The works of a vacuum gauge need a cover, 100,000 a year, that carries the bezel and window, takes no spanner torque and lets surrounding air in. Its datum is the back face of a socket block, 14 mm wide and reaching from 8.5 mm below the dial's axis to 23 mm above it, with M3 threads at (±4.7, 15.5) mm from that axis, for screws with heads 5.6 mm wide and 2.4 mm high that may not stand proud; a 13.8 mm square on the axis passes out behind, its flats ending 6.3 mm from the datum, and a spanner needs 3.5 mm of them. In front are a 49 mm dial, a 51.8 mm window whose back is 22.2 mm from the datum, and a bezel skirt of 52.2 mm bore that begins at 15.2 mm, its first millimetre closed inward to 51.9 mm; the other parts weigh about 62 g of the 100 g allowed.

As a cover without torque to carry, the case can be thin. It is drawn from 0.4 mm DC01 steel, painted black, and weighs about 5800 mm² x 0.4 x 0.00785 = 18 g. A zinc casting with a 1 mm wall would weigh about 38 g and use up the whole mass limit.

A recess 2.4 mm deep takes the screw heads level with the back. With the sheet's thickness, the case ends 2.8 mm behind the datum and leaves the spanner its 3.5 mm. The recess has sloped walls and rounded edges, so the sheet can flow into it. The holes are pierced after drawing, which would distort them.

The square hole is 14.3 mm wide. It leaves 0.25 mm on each side of the square, which still keys the case. The block covers this gap above and below, but leaves 0.15 mm open at the left and right to let air in.

The body is 51.9 mm across. Six drawn ribs near the rim reach 52.3 mm, so they centre the bezel with 0.1 mm of grip, and its closed edge catches behind them. The rim stops 0.1 mm short of the window, so closing the bezel does not squeeze it.

The model, in CadQuery:

```python
"""Case. z runs from its back towards the window; the brief's datum, the block's back face, is at z = SEAT_Z (2.8 mm)."""

from math import cos, radians, tan
import cadquery as cq

CASE_T, BEZEL_T = 0.4, 0.4
BEZEL_D = 53
BODY_H = 28.5
OPENING_D, RIM_R, LIP_SLOPE = 45.8, 1.2, 32
LIP_LAND = 0.3  # flat edge for the punch
RIBS, RIB_R, RIB_FLAT, RIB_Z, BEZEL_GRIP = 6, 3, 0.3, 20.3, 0.1  # ribs under the bezel centre it and spring against it
RIM_TRIM = 0.1  # the trimmed rim stands this much short of the window
CASE_D, CASE_EDGE_R = 51.9, 1.8
RECESS_H, RECESS_R, RECESS_DRAFT, RECESS_BLEND = 2.4, 12.7, 50, 1.5
BAY_W, BAY_R, BAY_CORNER = 17.5, 20, 4  # the part of the recess round the screws
CASE_SCREWS = [(-4.7, 15.5), (4.7, 15.5)]
WINDOW_T = 2
SQUARE, SQUARE_PLAY = 13.8, 0.5  # ISO 272, for a 14 mm spanner
SEAT_Z = RECESS_H + CASE_T
SCREWS = {3: (5.6, 2.4, 3.4), 2: (4, 1.6, 2.2), 1.6: (3.2, 1.3, 1.8)}
LIP_Z = BODY_H - BEZEL_T - RIM_R + RIM_R / cos(radians(LIP_SLOPE)) - ((BEZEL_D - OPENING_D) / 2 - RIM_R - LIP_LAND) * tan(radians(LIP_SLOPE))
WINDOW_Z = LIP_Z - WINDOW_T
CASE_H = WINDOW_Z - RIM_TRIM


def case_form(inset, height):
    """The solid within the case's outside (inset 0) or inside (inset CASE_T)."""
    grow, crest = inset * tan(radians(90 - RECESS_DRAFT) / 2), (BEZEL_D + BEZEL_GRIP) / 2 - BEZEL_T
    grow += RECESS_H * tan(radians(RECESS_DRAFT))  # the recess is drawn at its mouth and narrows upwards
    rib_x, rib_r = crest + RIB_FLAT - RIB_R, RIB_R - inset
    rib = (
        cq.Workplane("XZ")
        .moveTo(rib_x, RIB_Z - rib_r)
        .threePointArc(
            (rib_x - rib_r * cos(radians(45)), RIB_Z - rib_r * cos(radians(45))),
            (rib_x - rib_r, RIB_Z),
        )
        .lineTo(rib_x - rib_r, height)
        .lineTo(rib_x, height)
        .close()
        .revolve(360, (rib_x, 0), (rib_x, 1))
    )
    mouth = (
        cq.Sketch()
        .push([(0, CASE_D / 2)])
        .rect(BAY_W + 2 * grow, CASE_D)
        .reset()
        .circle(BAY_R + grow, mode="i")
        .vertices(">Y")
        .fillet(BAY_CORNER + grow)
        .reset()
        .circle(RECESS_R + grow)
        .clean()
        .vertices(cq.selectors.BoxSelector((-CASE_D, 1, -1), (CASE_D, RECESS_R, 1)))
        .fillet(BAY_CORNER - grow)
        .reset()
    )
    recess = cq.Workplane("XY", origin=(0, 0, inset)).placeSketch(mouth).extrude(RECESS_H, taper=RECESS_DRAFT)
    form = (
        cq.Workplane("XY", origin=(0, 0, inset))
        .circle(CASE_D / 2 - inset)
        .extrude(height - inset)
        .edges("<Z")
        .fillet(CASE_EDGE_R - inset)
        .cut(recess)
    )
    form = (
        form.edges()
        .filter(lambda e: abs(e.Center().z - RECESS_H - inset) < 0.001)
        .fillet(RECESS_BLEND + inset)
    )
    back = form.faces("<Z").val()
    form = form.newObject(back.innerWires()[0].Edges()).fillet(RECESS_BLEND - inset)
    for i in range(RIBS):
        form = form.union(rib.rotate((0, 0, 0), (0, 0, 1), 90 + i * 360 / RIBS))
    return form.intersect(cq.Workplane("XY").cylinder(3 * height, crest - inset))


square = (
    cq.Workplane("XY")
    .rect(SQUARE + SQUARE_PLAY, SQUARE + SQUARE_PLAY)
    .extrude(SEAT_Z)
    .edges("|Z")
    .fillet(CASE_T)
)
screw_holes = cq.Workplane("XY").pushPoints(CASE_SCREWS).circle(SCREWS[3][2] / 2).extrude(SEAT_Z)

case = case_form(0, CASE_H).cut(case_form(CASE_T, CASE_H)).cut(square).cut(screw_holes)

result = case
```
